- Bottom flange of a cross web that holds a swinging arm's pivot, in a welded platform frame. It also ties the flanges on either side.
- Datum: x from the centre line, y from the platform's middle, heights from the floor.
- The web is 10 thick, from y = 727.5 to 737.5, with its lower edge at 62.
- Side flanges, 12 thick with undersides at 50, end at x = ±205. All joints are welded.
- The arm's side push, 4 kN at a wheel 700 from the pivot, reaches the web as two opposite horizontal forces of 7.4 kN, at x = ±190. The frame's lengthwise webs hold it at x = ±232.5.
- A belly cover lies against the flanges from below and ends at y = 700. It should close here too.
- Hands pass this edge in service.
- Indoors; 40 a year.

A web bends easily out of its own plane, and that is how the arm's side push loads it. A flat strip along its lower edge stiffens it there.

The strip is 410 long, to fill the gap between the side flanges, and 12 thick so that it runs flush with both. The free size is its width. At 60, if it took the whole couple alone, the moment would be 6.0 kN x 42.5 = 255 N m over 12 x 60² / 6, or 35 MPa.

It lies inward from the web's outer face, to y = 677.5. That gives the belly cover an overlap of 22.5 to close against.

S355 plate is laser-cut, and welds readily to the web and the flanges. The edges are broken by 0.4 for the hands that pass.

CAD program (build123d, mm):

```python
"""Cross sole. z = 0 is its underside, 50 above the floor."""

from functools import cache
from build123d import *

def either(*sizes):
    """Each size on both sides of the middle."""
    return [side * size for size in sizes for side in (-1, 1)]


EDGE_BREAK = 0.4  # on the cut edges that a hand meets
PLATE = 12
BEARING_Y = 1200
POCKET = 925
POCKET_IN = BEARING_Y - POCKET / 2
SOLE_LIP = 205
TIE_W = 60
ADD = Mode.ADD


def block(xs, ys, zs, mode=ADD):
    with Locations((min(xs), min(ys), min(zs))):
        Box(max(xs) - min(xs), max(ys) - min(ys), max(zs) - min(zs), align=Align.MIN, mode=mode)


def break_edges(piece, thickness, size, where=lambda edge: True):
    """Chamfers the cut edges on both faces of a plate or a bent sheet, but for its screw holes. Size 0 leaves the piece as cut."""
    edges = [edge for face in piece.faces() if 2 * face.area > thickness * face.outer_wire().length for edge in face.edges()]
    if size:
        chamfer([edge for edge in edges if edges.count(edge) == 1 and not (edge.is_closed and edge.radius < 15) and where(edge)], size)


@cache
def make_cross_sole(edge=EDGE_BREAK):  # a cross web's bottom flange, which ties the flanges on either side
    with BuildPart() as sole:
        block(either(SOLE_LIP), (POCKET_IN - TIE_W, POCKET_IN), (0, PLATE))
        break_edges(sole, PLATE, edge)
    return sole.part


result = make_cross_sole()
```
